- Houses a bypass diode and two terminals on the back of a solar module, potted in silicone.
- Datum: centre of the ribbon opening, on the backsheet; x along the box, z outward.
- Two ribbon tails, 8 x 0.4 mm, rise at x = ±3.2 and fold outward onto the terminals.
- Adhesive bed, 1 mm thick: x -35.5 to 34.5, y ±10. It must stay off the tails.
- Terminals, 0.8 mm thick: underside at z 4.5, 2.3 mm holes at x 12, -13.2 and -31.8, y ±4.75. They span x -34.3 to 15.5 and y ±9.4, and rise to z 15.5.
- Lid: ceiling at z 18.5, 57.8 x 22.8 mm inside, centred at x -8. A window in each long side, 9 mm long, z 13.7 to 16.3.
- Diode heat 5.6 W; plastic estimated at 128 °C.
- 1500 V, class II, IP68, outdoors, 25 years. No screws.
- 500,000 a year.

Heat picks the plastic. Flame-retardant polycarbonate softens at 145 °C, 17 K above the estimate, and a test must prove that margin. Injection moulding forms the posts, catches and adhesive channel in one piece.

The body is an open tray, 58 x 23 mm, that holds liquid potting. Its walls are 1.7 mm thick at the floor and thin toward the rim with the draft. All four are closed, as no lead enters.

Six posts pass through the terminals, and their ends are melted into 3.4 mm heads, so no screws are needed. Seats hold the copper 2 mm off the floor.

Underneath, a rim 1 mm high sets the adhesive's thickness. A 15 x 13 mm dam keeps it off the tails, which pass through two 2 x 10 mm slots. A low nose carries the base on to x = 36 to cover the bed; it has two cored pockets and an open saddle.

A ramped catch on each long side lets the lid snap on, and its flat underside holds it.

CAD program (build123d, mm):

```python
"""Middle box. Here z = 0 is the underside of the floor, 1 mm above the backsheet: add 1 for the brief's z."""

from math import radians, tan
from build123d import *

RIBBON_T = 0.4
TAIL_GAP = 6
BOX_L, BOX_R, BOX_X = 58, 3, -8
BOX_W = 23  # wide, for the diode's heat
NOSE_END, NOSE_R = 36, 5
BOX_H, BOX_WALL, WALL, FLOOR_R, DRAFT, CORE_DRAFT = 17.5, 1.7, 1.5, 0.5, 1, 0.55
PLAY = 0.1
BOND_T, DAM_L, DAM_W = 1, 15, 13
CATCH_Z = 13
CATCH_L = 8
CATCH_H = 2
CATCH_OUT = 0.75
TAIL_SLOT_W = 2
TAIL_SLOT_L = 10
POCKET_X = 28
POCKET_L = 10
RIB_W = 1
CLAMP_RIB_XS = (31, 33.5)
CLAMP_BITE = 0.4
GROMMET_D = 8
GROMMET_X = 19
GROMMET_L = 11
TERMINAL_T = 0.8
TERMINAL_Z = 3.5
POST_XS = (12, -13.2, -31.8)
POST_Y = 4.75
POST_D = 2
HEAD_D = 3.4
HEAD_H = 0.9
BOX_END = BOX_X + BOX_L / 2
TERMINAL_TOP = TERMINAL_Z + TERMINAL_T
TAIL_X = (TAIL_GAP + RIBBON_T) / 2
POSTS = [(x, y) for x in POST_XS for y in (-POST_Y, POST_Y)]
CABLE_D = 6
CORE_D = 2.6
CORE_FLAT = 0.3
JACKET_X = 16
CABLE_Z = TERMINAL_TOP + CORE_D / 2 - CORE_FLAT
ON_FLOOR = (Align.CENTER, Align.CENTER, Align.MIN)


def drafted(height, angle=DRAFT):
    return height * tan(radians(angle))


def box_outline(z, grow=0):
    """The box's outline at a height, grown all round."""
    grow -= drafted(z)
    with BuildSketch(Plane.XY.offset(z)) as outline, Locations((BOX_X, 0)):
        RectangleRounded(BOX_L + 2 * grow, BOX_W + 2 * grow, BOX_R + grow)
    return outline.sketch


def footprint(inset=0):
    with BuildSketch() as outline:
        add(box_outline(0, -inset))
        RectangleRounded(NOSE_END - inset, BOX_W - 2 * inset, NOSE_R - inset, align=(Align.MIN, Align.CENTER))
    return outline.sketch


def box(staked):
    with BuildPart() as body:
        extrude(box_outline(0), BOX_H, taper=DRAFT)
        with BuildSketch():  # nose, which covers the adhesive bed
            RectangleRounded(NOSE_END, BOX_W, NOSE_R, align=(Align.MIN, Align.CENTER))
        extrude(amount=CABLE_Z, taper=DRAFT)
        extrude(box_outline(WALL, -BOX_WALL), BOX_H, taper=-DRAFT, mode=Mode.SUBTRACT)
        fillet(body.edges().filter_by_position(Axis.Z, WALL - PLAY, WALL + PLAY), FLOOR_R)
        with BuildSketch(Plane.XY.offset(CABLE_Z)), Locations((POCKET_X, 0)), GridLocations(0, (BOX_W + GROMMET_D) / 2, 1, 2):
            RectangleRounded(POCKET_L, (BOX_W - GROMMET_D) / 2 - 2 * WALL, 1)
        extrude(amount=WALL - CABLE_Z, taper=DRAFT, mode=Mode.SUBTRACT)
        with BuildSketch():  # a rim round the adhesive's channel, and a dam that keeps it off the tails
            add(footprint())
            add(footprint(WALL), mode=Mode.SUBTRACT)
            Rectangle(DAM_L, DAM_W)
        extrude(amount=-BOND_T)
        with GridLocations(2 * TAIL_X, 0, 2, 1):
            Box(TAIL_SLOT_W, TAIL_SLOT_L, 2 * WALL, mode=Mode.SUBTRACT)
        with BuildSketch(Plane.YZ.offset(BOX_X)):  # catches for the lid
            y = BOX_W / 2 - drafted(CATCH_Z + CATCH_H)
            Polygon((y, CATCH_Z), (y + CATCH_OUT, CATCH_Z), (y + CATCH_OUT, CATCH_Z + 0.5), (y - PLAY, CATCH_Z + CATCH_H), align=None)
            mirror(about=Plane.YZ)
        extrude(amount=CATCH_L / 2, both=True)
        head = HEAD_D if staked else POST_D
        for z, diameter, height in ((WALL, HEAD_D, TERMINAL_Z - WALL), (TERMINAL_Z, POST_D, TERMINAL_T),
                                    (TERMINAL_TOP, head, HEAD_H * (HEAD_D / head) ** 2)):  # seats, posts and their heads
            with Locations(*POSTS), Locations((0, 0, z)):
                Cone(diameter / 2, diameter / 2 - drafted(height, CORE_DRAFT), height, align=ON_FLOOR)
    return body.part


def cable_way():
    """A round, stepped shape with two ribs, cut from the nose as its open saddle, which stays empty."""
    seat_end, bitten = GROMMET_X + GROMMET_L, CABLE_D - 2 * CLAMP_BITE
    ribs = [point for x in CLAMP_RIB_XS for point in ((CABLE_D, x), (bitten, x), (bitten, x + RIB_W), (CABLE_D, x + RIB_W))]
    return Location((0, 0, CABLE_Z), (0, 90, 0)) * turned(
        (0, JACKET_X), (GROMMET_D, JACKET_X), (GROMMET_D, seat_end), (CABLE_D, seat_end), *ribs, (CABLE_D, NOSE_END), (0, NOSE_END))


def turned(*profile):
    """A body of revolution about z, from (diameter, z)."""
    with BuildPart() as body:
        with BuildSketch(Plane.XZ):
            Polygon(*[(diameter / 2, z) for diameter, z in profile], align=None)
        revolve(axis=Axis.Z)
    return body.part


staked = True

saddle = split(cable_way(), Plane.YZ.offset(BOX_END))  # it takes no lead: the end wall stays shut
with BuildPart() as body:
    add(box(staked))
    add(saddle, mode=Mode.SUBTRACT)

result = body.part
```
